A pool cleaner's body floods and drains through a window in its nose. This part covers the window and keeps leaves and coarse grit off the moving parts inside.

Measured from the middle of the ledge on which it stands, along its flat seat:

- the seat leans back 18° and is 82.6 mm wide;
- ribs of the outer cover hold it down at 38.15 mm above the ledge, and stand 0.7 mm in front of the seat;
- the window behind it is 76 mm wide and runs from about 4 to 34 mm up;
- no opening longer than 4 mm, and at least 40% of the window open;
- chlorinated water and sun; fingers touch its face;
- no load but the flow and an occasional poke.

Yearly need: 30,000.

Sheet of 0.6 mm fits the 0.7 mm slot and needs no fastening: seat, ledge and ribs shut it in. It is 82 × 38 mm with 2 mm corners. I choose 316 stainless because thin sheet has nothing to spare for rust in chlorinated water.

The holes are diamonds, 3.6 by 3.1 mm over their corners, in staggered rows. Each takes 5.6 mm² of a cell of 11.4 mm², so 49% is open. The bars between them are 1.0 mm wide, more than the sheet's thickness, which a punch can manage without tearing them. The 217 holes span the whole window and leave a plain rim all round.

A two-station die perforates the strip, then blanks the outline. It strikes from the outer face so that the holes' burrs point inward, away from fingers. The piece is too limp to tumble, so electropolishing removes the burrs.

The part in CadQuery (millimetres):

```python
"""Grille."""

import cadquery as cq

GRILLE_W = 82
GRILLE_H = 38
GRILLE_T = 0.6
MESH_PITCH, MESH_OPEN = (5.2, 4.4), 0.7  # a flat perforated sheet


def mesh_holes():
    """The corners of the grille's diamond holes, in staggered rows."""
    (dx, dy), half = MESH_PITCH, MESH_OPEN / 2
    centres = [(dx * (k + row % 2 / 2), GRILLE_H / 2 + row * dy / 2) for row in range(-7, 8) for k in range(-7, 8 - row % 2)]
    return [[(x - half * dx, y), (x, y - half * dy), (x + half * dx, y), (x, y + half * dy)] for x, y in centres]


holes = cq.Workplane("XY")
for hole in mesh_holes():
    holes = holes.polyline(hole).close()

grille = (
    cq.Workplane("XY", origin=(0, GRILLE_H / 2, 0))
    .rect(GRILLE_W, GRILLE_H)
    .extrude(GRILLE_T)
    .edges("|Z")
    .fillet(2)
    .cut(holes.extrude(GRILLE_T))
)

result = grille
```
